A pump controller on a drone's spray tank sits under a plastic cover that gets hosed down and splashed with pesticide, and water must not reach its 80 x 50 mm board. Measured from the middle of the board's upper face, the cover is 86 x 56 mm with 2 mm walls and its rim ends at z = -6, over a flat carrier at z = -9.6; in the long wall at y = -28 to -26 it has an opening 65 mm wide that runs from the rim up to z = 8.5. Four round cables leave there at z = 3, with diameters of 4.3, 5.6, 3.9 and 4.3 mm at x = -22, -5, 9.5 and 22, their plugs can be fitted after threading, and 30,000 sets are built a year.

There are two leaks to close: the gap under the rim and the opening round the cables. One piece does both, so no joint is left between them.

A frame 3.2 mm wide follows the rim. It is 4.1 mm high in a 3.6 mm gap, so the cover's screws squeeze it by an eighth wherever the rim lies on it. From one long side a 4 mm wall stands up and fills the opening, 0.1 mm oversize at each side and 1 mm at the top. There is no rim across the opening, so there the 1 mm is all that presses 19.1 mm of rubber onto the carrier: a squeeze of 5%. In EPDM of 50 Shore A, with a modulus of about 2.5 MPa, that presses with 0.13 MPa, and a 10 m/s jet of water with 0.05. An oversize of 0.2 mm would squeeze the wall by 1% and press with only 0.03 MPa, too little to keep a hose out. The wall stands on the carrier itself, 4 mm thick at its foot, because a thinner one would bow sooner. Its thickness goes outward, as the board's edge is close behind it.

The cables pass through four closed holes, each a tenth smaller than its cable: 3.9, 5.0, 3.5 and 3.9 mm from x = -22 to 22. Slits would be easier to fit but would leak, and the plugs can go on afterwards. The hole sizes also tell the cables apart, except for the two of 4.3 mm. Holes of the cables' own diameters would leak: they would have no squeeze of their own, and the cover's 5% closes a 4.3 mm hole only from top to bottom, by about 0.7 mm, as a round hole gives three times as much as the rubber round it. From side to side it hardly closes, and there the water would pass. The seal still needs a hose test, which must also show that the cover's edge over the opening doesn't lift where the wall pushes it up.

EPDM stands weather, water and water-based spray, but the oily solvents in some pesticides swell it, so splashes must be hosed off soon. It is rubber-moulded, with a pin on a slide for each cable hole.

CAD program (CadQuery, mm):

```python
"""Module seal. Between the pump board's cover and its carrier, and round the four cables in the cover's opening. Drawn free."""

import cadquery as cq

DRAFT = 1
BOARD_T = 1.6
MODULE_BOARD = (80, 50)
MODULE_MOUTH = 8.5
CARRIER_Y = 64
PUMP_PLUGS = {"J1": (-5, 5.6), "J2": (-22, 4.3), "J3": (22, 4.3), "J4": (9.5, 3.9)}
LEAD_HEIGHT = 3

MODULE_PLAN = (MODULE_BOARD[0] + 6, MODULE_BOARD[1] + 6)


def sketch(inset, r=3):
    """The module's plan with rounded corners, its sides moved in by inset."""
    width, height = (size - 2 * inset for size in MODULE_PLAN)
    return cq.Sketch().rect(width, height).vertices().fillet(r - inset)


def lead_holes(length=5):
    """A tenth smaller than the cables, so that they grip them."""
    holes = cq.Workplane("XZ", origin=(0, -MODULE_BOARD[1] / 2, LEAD_HEIGHT))
    for x, d in PUMP_PLUGS.values():
        holes = holes.moveTo(x, 0).circle(0.9 * d / 2)
    return holes.extrude(length)


TANK_BOARD_Y = CARRIER_Y + 11

floor, edge = CARRIER_Y + 3 - TANK_BOARD_Y - BOARD_T, -MODULE_BOARD[1] / 2
base = cq.Workplane("XY", origin=(0, 0, floor))

ring = base.placeSketch(sketch(-0.6)).extrude(-5.5 - floor, taper=DRAFT)
pocket = base.placeSketch(sketch(2.6)).extrude(-5.5 - floor, taper=-DRAFT)

# the wall in the opening, squeezed by 5%
wall = base.center(0, edge - 2.5).rect(2 * 32.66, 4).extrude(MODULE_MOUTH + 1 - floor, taper=DRAFT)

result = ring.cut(pocket).union(wall).cut(lead_holes())
```
